Main half of the swinging gearbox behind a robot vacuum's right wheel. Datum: arm pivot; x forward, y up, z outboard; mm.

- Pivot pin 3 diameter, supports at z -1.7 and -32.3; swing 22° up.
- Motor: (-23.2, 11.7), face z -8.5, can 27.7, boss 10 × 2, M2.5 screws 16 apart, on a line at +5° to x. It needs air. Its leads run along z at (-24.7, 29.2), tied at z -26.
- Gear pins, 2 diameter: (-38.05, 9.61), (-52.10, -3.48), (-69.67, -2.56), from z -7.5, -8.5, -13.2. Gear radii 12.4, 14.1, 13.0; inboard ends z -2.3, -3.1, -10.5.
- Axle (-77.56, -17.40): gear radius 12.2, bush 9 × 4 from z -14.7. Tyre radius 36, outboard face z -13.7; hub open there, 60.4 across, with a ring about 15.5 to 17.5 in diameter up to z -13.9; load 15 N up, 11 N along.
- Cover at z 4.2: 2.6 screws at (-59.9, -21.2), (-86.2, -3.8), (-26.3, -2.3), (-53, 15.4); dowel (-66.2, -26).
- Wheel down, press the switch lever at (-36.6, 29.7), z -17.6.
- Keep dust from hub and wheel opening; raised, stay under y 49.6.
- 300,000 a year.

Five shafts must keep their distances while the wheel pulls at 11 N, so one moulding holds the seats of them all. It is ABS, injection moulded, with a 1.8 mm floor and 1.5 mm case walls.

The pivot sleeve is 30 mm long, because the tyre pulls well inboard of the gears and would tilt a short one. Its 3.2 mm bore turns directly on the pin. The motor's well centres the 10 mm boss, and a mudguard wraps the can but stays open above it for air. The case is hollowed beside the first gear, where its wall would otherwise come within about 0.1 mm of the teeth; that leaves 1.0 mm of wall there.

The bush's seat has six small ribs that crush as it goes in, so moulding spread does not loosen it. A 58 mm disc covers the hub's open side, but all round it ends 1.2 mm short of the rim and 1.2 mm outboard of it, which leaves a 1.7 mm gap where fine dust can enter. The disc must grow to 62 mm, to lap the rim by 0.8 mm and still run 1.2 mm clear of it. A ring behind it reaches into the hub as a labyrinth. A ribbed fender closes the wheel's opening, with a top that lies level under the roof when the arm is up. A finger on the mudguard presses the switch.

The model, in CadQuery:

```python
"""Right gearbox body.

Drawn as the left one, with x toward the rear, and mirrored at the end so that x points forward.
"""

import math
import cadquery as cq

TRAVEL = 22  # of the arm: 30 mm at the wheel
WALL, DRAFT, DEEP_DRAFT = 1.8, 1, 0.6


def step(start, length, angle):
    return start[0] + length * math.cos(math.radians(angle)), start[1] + length * math.sin(math.radians(angle))


def swung(point, angle):
    """A point turned about the arm's pivot."""
    return step((0, 0), math.hypot(*point), math.degrees(math.atan2(point[1], point[0])) + angle)


STAGES = [(0.5, 12, 48, 0.3, 4, -8), (0.6, 19, 45, 0, 3.6, -43), (0.8, 13, 31, 0.3, 4.8, 3), (0.8, 13, 29, 0.3, 7, -62)]
SHAFTS = [(23.2, 11.7)]
for module, small, large, _, _, way in STAGES:
    SHAFTS.append(step(SHAFTS[-1], module * (small + large) / 2, way))
MOTOR, *PINS, AXLE = SHAFTS
GEAR_FACES = [(-2.3, 6.7), (6.7, -2.8), (2.3, -10.2)]  # z of each compound gear's wheel end and pinion end
COLLAR_H = 0.3
GEAR_PLAY = 0.2
GEAR_ENDS = [sorted((wheel, pinion + math.copysign(COLLAR_H, pinion - wheel))) for wheel, pinion in GEAR_FACES]
TIP_ROOM = 0.65  # between the first gear's teeth and the case's wall
PIN_D = 2
PIN_Z = (-7.5, -8.5, -13.2)
PIN_BOSS_D = 5
BUSH_D, BUSH_OD, BUSH_L, BUSH_BOSS_D = 6, 9, 4, 12.4
CRUSH_RIBS, CRUSH_D, CRUSH_GRIP = 6, 1, 0.2
FLOOR_Z = -12.5
SPLIT_Z = 4.2
CASE_WALL = 1.5
ROOM_Z = FLOOR_Z + WALL
BUSH_Z = (ROOM_Z - BUSH_L, 3.8)
SNOUT_Z = BUSH_Z[0] - 1
CASE_SCREWS = [(59.9, -21.2), (86.2, -3.8), (26.3, -2.3), (53, 15.4)]
DOWEL, DOWEL_D, DOWEL_PLAY = (66.2, -26), 2.2, 0.25
CASE = [(*MOTOR, 16), (19, 5, 10), (30, -14.3, -6.3), (44, -10.6, 8), (76, -18, 15), (*AXLE, 14.4), (90.6, -6.9, -1),
        (*CASE_SCREWS[1], 4.2), (*PINS[2], 15.5), (26, 14, 13.7)]
POCKET = [(4, -0.4, 2.5), (13, -13, -10), (37, -7, 2.2), (*MOTOR, 15.9)]  # mudguard round the motor
POCKET_Z, WELL_D, WELL_T = -32, 28.2, 2
AIR_WAY, AIR_WAY_Z = (58, 135), -19.5  # between these angles the mudguard is open over the motor
SHIELD_D = 58
SEAL_D, SEAL_T, SEAL_H = 23, 1.2, 3.5  # labyrinth ring
FENDER_Z, FENDER_RIB, FENDER_Y = -2, 1.2, 49.1
FENDER_TOP = [swung((x, FENDER_Y), -TRAVEL) for x in (99.2, 79)]  # lies level under the roof when the wheel is up
FENDER_UPPER = [(84, -4.7), (117, -4.7), (116.8, -2.8), (114.2, 2.4), *FENDER_TOP, (76, 8)]
FENDER_LOWER = [(86, -12.9), (117.1, -15.2), (117.1, -9.3), (115.7, -3.7), (86, -3.7)]
FENDER_TIP_CELL = [(114.2, -13.8), (116, -13.9), (116, -10.4), (115.4, -10.4)]
RIB_FOOT, RIB_PITCH, RIB_SLANT, RIBS = (91.3, -13), 7.5, 70, 4
FINGER_ROOT, FINGER_R, FINGER_Z = (52, 63), 1.1, -19  # switch finger: angles on the mudguard, nose and end
MOTOR_Z, MOTOR_TURN = -8.5, 85
MOTOR_BOSS_D = 10
MOTOR_PLAY = 0.03
MOTOR_SCREW_R = 8
PIVOT_D = 3
SLEEVE_D = 6.6
SLEEVE_Z = -2
PIVOT_PLAY = 0.2
SWITCH_L = 12.8
SWITCH = (41.2, 42.8)
LEVER_HINGE = (-5.4, 5.2)
LEVER_T = 0.3
LEVER_BOW = 5
LEVER_HEEL, FINGER_REACH = (SWITCH_L / 2, LEVER_HINGE[1]), 6.7
FINGER = step(step((SWITCH[0] - LEVER_HEEL[1], SWITCH[1] - LEVER_HEEL[0]), FINGER_REACH, LEVER_BOW - 90), FINGER_R + LEVER_T / 2, LEVER_BOW + 180)
ARM_TIE, ARM_TIE_Z, TIE_BAR_T = (24.7, 29.2), -26, 2.2
TAPPING_PILOT = 2.1
PILOT_DEPTH = 9.2
MACHINE_CLEAR = 2.9


def tangent_outline(circles, inset=0):
    """Circles, taken anticlockwise, joined by their common tangents."""
    circles = [((x, y), r - inset) for x, y, r in circles]
    pairs = list(zip(circles, circles[1:] + circles[:1]))
    normals = [math.degrees(math.atan2(b[1] - a[1], b[0] - a[0]) - math.acos((r - q) / math.dist(a, b))) for (a, r), (b, q) in pairs]
    outline = cq.Workplane("XY").moveTo(*step(*circles[0], normals[-1]))
    for k, ((a, r), (b, q)) in enumerate(pairs):
        if r:
            sweep = (normals[k] - normals[k - 1]) % math.copysign(360, r)
            outline = outline.threePointArc(*[step(a, r, normals[k - 1] + sweep * share) for share in (0.5, 1)])
        outline = outline.lineTo(*step(b, q, normals[k]))
    return outline.close()


def polygon(points, inset=0):
    outline = cq.Workplane("XY").polyline(points).close()
    return outline.offset2D(-inset, "intersection") if inset else outline


def rectangle(xs, ys):
    return cq.Workplane("XY").moveTo(sum(xs) / 2, sum(ys) / 2).rect(abs(xs[1] - xs[0]), abs(ys[1] - ys[0]))


def slot(a, b, width):
    return tangent_outline([(*a, width / 2), (*b, width / 2)])


def around(middle, size):
    return middle - size / 2, middle + size / 2


def pad(sketch, z0, z1, draft=DRAFT):
    """Extrudes a sketch from z0 up or down to z1, narrowing by the draft."""
    return sketch.extrude(z1 - z0, taper=draft).translate((0, 0, z0))


def boss(places, diameter, z0, z1, draft=DRAFT):
    """Round bosses from z0 up or down to z1, narrowing by the draft."""
    high = abs(z1 - z0)
    way = cq.Vector(0, 0, 1 if z1 > z0 else -1)
    solids = []
    for x, y in places:
        foot = cq.Vector(x, y, z0)
        if draft:
            end_radius = diameter / 2 - high * math.tan(math.radians(draft))
            solids.append(cq.Solid.makeCone(diameter / 2, end_radius, high, foot, way))
        else:
            solids.append(cq.Solid.makeCylinder(diameter / 2, high, foot, way))
    return cq.Workplane("XY").newObject(solids)


def bore(places, diameter, z0, z1, draft=0):
    return boss(places, diameter, z0, z1, draft)


def gear_room(inset):
    """The gearbox's inside, without the ear round the rear screw."""
    return tangent_outline([circle for circle in CASE if abs(circle[2]) > 5], inset)


def bush_seat(body, mouth, floor):
    """A seat with a lead-in, whose ribs the bush crushes."""
    ribs = [step(AXLE, (BUSH_OD - CRUSH_GRIP + CRUSH_D) / 2, 360 * (k + 0.5) / CRUSH_RIBS) for k in range(CRUSH_RIBS)]
    return (
        body.cut(bore([AXLE], BUSH_OD + 0.15, mouth, floor, DEEP_DRAFT))
        .union(boss(ribs, CRUSH_D, floor, mouth, 0))
        .cut(bore([AXLE], BUSH_OD + 0.4, mouth, (mouth + floor) / 2, 20))
    )


def fender_cells(outline):
    """The pockets between the fender's rim and its slanted ribs."""
    cells = (
        cq.Sketch()
        .face(polygon(outline, FENDER_RIB).val())
        .push([(RIB_FOOT[0] + k * RIB_PITCH, RIB_FOOT[1]) for k in range(RIBS)])
        .rect(80, FENDER_RIB, angle=RIB_SLANT, mode="s")
        .reset()
        .face(tangent_outline(CASE, -0.3).val(), mode="s")
    )
    return cq.Workplane("XY").newObject([face for face in cells.faces().vals() if face.Area() > 6])


def make_left_gearbox_body():
    well_z = MOTOR_Z + WELL_T
    module, _, teeth, shift, _, _ = STAGES[0]
    body = boss([AXLE], SHIELD_D, FLOOR_Z, ROOM_Z, 0)  # dust shield
    # ribbed fender: it shields the wheel's opening
    body = (
        body.union(pad(polygon(FENDER_UPPER, -0.18), FLOOR_Z, FENDER_Z))
        .union(pad(polygon(FENDER_LOWER, -0.18), FLOOR_Z, FENDER_Z))
        .cut(pad(polygon(FENDER_UPPER, FENDER_RIB - 0.1), FENDER_Z, FENDER_Z - 3))
        .cut(pad(fender_cells(FENDER_UPPER), FENDER_Z - 3, ROOM_Z + 0.8))
        .cut(pad(fender_cells(FENDER_LOWER), FENDER_Z, FENDER_Z - 3.5))
        .cut(pad(fender_cells(FENDER_LOWER), FLOOR_Z, FENDER_Z - 3.5 - WALL))
        .cut(pad(polygon(FENDER_TIP_CELL), FENDER_Z, FENDER_Z - 3.5))
        .cut(pad(polygon([(92, 8.5), (97, 5.3), (98.9, 10.4), (98.6, 11.3), (92, 14)]), ROOM_Z + 1, FLOOR_Z))
    )
    # case, mudguard and pivot sleeve
    case = tangent_outline(CASE, (FLOOR_Z - SPLIT_Z) * math.tan(math.radians(DEEP_DRAFT)))
    body = (
        body.union(pad(case, FLOOR_Z, SPLIT_Z, DEEP_DRAFT))
        .union(pad(tangent_outline(POCKET), FLOOR_Z, ROOM_Z, 0))
        .union(pad(tangent_outline(POCKET), FLOOR_Z, POCKET_Z, DEEP_DRAFT))
        .cut(pad(tangent_outline(POCKET, CASE_WALL), POCKET_Z, FLOOR_Z, DEEP_DRAFT))
        .union(boss([(0, 0)], SLEEVE_D, FLOOR_Z, SLEEVE_Z))
        .union(boss([(0, 0)], SLEEVE_D, FLOOR_Z, POCKET_Z))
        .union(pad(slot((1, 0.2), (10, 2.5), WALL), ROOM_Z - 0.5, SLEEVE_Z - 0.5))
    )
    # finger that presses the switch
    lower, upper = (step(MOTOR, POCKET[-1][2] - CASE_WALL / 2, angle) for angle in FINGER_ROOT)
    finger = [(*lower, 0), (*FINGER, FINGER_R), (*upper, 0)]
    body = (
        body.union(pad(tangent_outline(finger), FLOOR_Z, FINGER_Z, DEEP_DRAFT))
        .union(pad(tangent_outline(finger), FLOOR_Z, ROOM_Z, 0))
    )
    # air way over the motor, and the bar that its leads are tied to, with a shoulder for the tie
    bar = around(ARM_TIE[0] - 2.3, TIE_BAR_T)
    body = (
        body.cut(pad(polygon([MOTOR, *[step(MOTOR, 25, angle) for angle in AIR_WAY]]), POCKET_Z, AIR_WAY_Z))
        .union(pad(rectangle(bar, around(ARM_TIE[1], 4.6)), FLOOR_Z, ARM_TIE_Z - 4, DEEP_DRAFT))
        .union(pad(rectangle(bar, (ARM_TIE[1], ARM_TIE[1] + 3.3)), FLOOR_Z, ARM_TIE_Z + 2, DEEP_DRAFT))
    )
    # room for the gears, with the motor's well
    first_gear_d = 2 * (tip_radius(module, teeth, -shift) + TIP_ROOM)
    well = [(*MOTOR, 15.7), (19, 5, 9.4), (28, -1, 5.5), (*PINS[0], 2.8), (26, 14, 13.2)]
    body = (
        body.cut(pad(gear_room(CASE_WALL), SPLIT_Z, ROOM_Z, DEEP_DRAFT))
        .cut(bore([PINS[0]], first_gear_d, SPLIT_Z, GEAR_ENDS[0][0] - 1, DEEP_DRAFT))
        .union(pad(tangent_outline(well), ROOM_Z, well_z))
        .cut(bore([MOTOR], MOTOR_BOSS_D + MOTOR_PLAY, MOTOR_Z, well_z))
        .cut(bore([MOTOR], MOTOR_BOSS_D + 0.7, MOTOR_Z, MOTOR_Z + 0.4, 45))
        .cut(bore(MOTOR_SCREWS, MACHINE_CLEAR, MOTOR_Z, well_z))
    )
    # screw bosses and the dowel, tied to the wall
    inside = pad(tangent_outline(CASE, CASE_WALL / 2), ROOM_Z, SPLIT_Z, 0)
    for place, way in zip(CASE_SCREWS, (-113, 25, -103, 72)):
        body = body.union(pad(slot(place, step(place, 5, way), 5.6), ROOM_Z, SPLIT_Z).intersect(inside))
    body = (
        body.cut(bore(CASE_SCREWS, TAPPING_PILOT, SPLIT_Z, SPLIT_Z - PILOT_DEPTH, DEEP_DRAFT))
        .cut(bore(CASE_SCREWS[:2] + CASE_SCREWS[3:], 3, FLOOR_Z, SPLIT_Z - PILOT_DEPTH - CASE_WALL, DRAFT))
        .union(pad(slot(DOWEL, step(DOWEL, 1.8, -113), 3.3), ROOM_Z, SPLIT_Z, DEEP_DRAFT))
        .union(boss([DOWEL], DOWEL_D - DOWEL_PLAY, SPLIT_Z, SPLIT_Z + 1.6, 0))
        .union(boss([DOWEL], DOWEL_D - DOWEL_PLAY, SPLIT_Z + 1.6, SPLIT_Z + 2, 40))
    )
    # seats of the gear pins and the main bush, and the labyrinth ring
    for place, (low, _) in zip(PINS[:2], GEAR_ENDS):
        body = body.union(boss([place], PIN_BOSS_D + 0.2, ROOM_Z, low - GEAR_PLAY))
    body = (
        body.cut(pad(tangent_outline([(*MOTOR, WELL_D / 2), (19, 5, 7), (28, -0.8, 3.8)]), FLOOR_Z, MOTOR_Z))
        .union(boss([PINS[2]], PIN_BOSS_D, FLOOR_Z, PIN_Z[2] - 1.2))
    )
    for place, z in zip(PINS, PIN_Z):
        body = body.cut(bore([place], PIN_D - 0.03, z, 0))
    body = (
        body.cut(bore([PINS[1]], 3, FLOOR_Z, PIN_Z[1] - 2.4, DRAFT))
        .union(boss([AXLE], SEAL_D, FLOOR_Z, FLOOR_Z - SEAL_H))
        .cut(bore([AXLE], SEAL_D - 2 * SEAL_T, FLOOR_Z - SEAL_H, FLOOR_Z, DRAFT))
        .union(boss([AXLE], BUSH_BOSS_D, FLOOR_Z, SNOUT_Z))
    )
    body = (
        bush_seat(body, ROOM_Z, BUSH_Z[0])
        .cut(bore([AXLE], BUSH_D + 0.8, SNOUT_Z, ROOM_Z))
        .cut(bore([(0, 0)], PIVOT_D + PIVOT_PLAY, POCKET_Z, SLEEVE_Z))
    )
    for mouth, way in ((SLEEVE_Z, -1), (POCKET_Z, 1)):
        body = body.cut(bore([(0, 0)], PIVOT_D + 0.8, mouth, mouth + way * 0.4, 45))
    return body


def tip_radius(module, teeth, shift):
    return module * (teeth / 2 + 1 + shift)


MOTOR_SCREWS = [step(MOTOR, MOTOR_SCREW_R, MOTOR_TURN + turn) for turn in (-90, 90)]
piece = make_left_gearbox_body()
mirrored = piece.mirror("YZ")

result = cq.Workplane(obj=mirrored.val().fix())
```
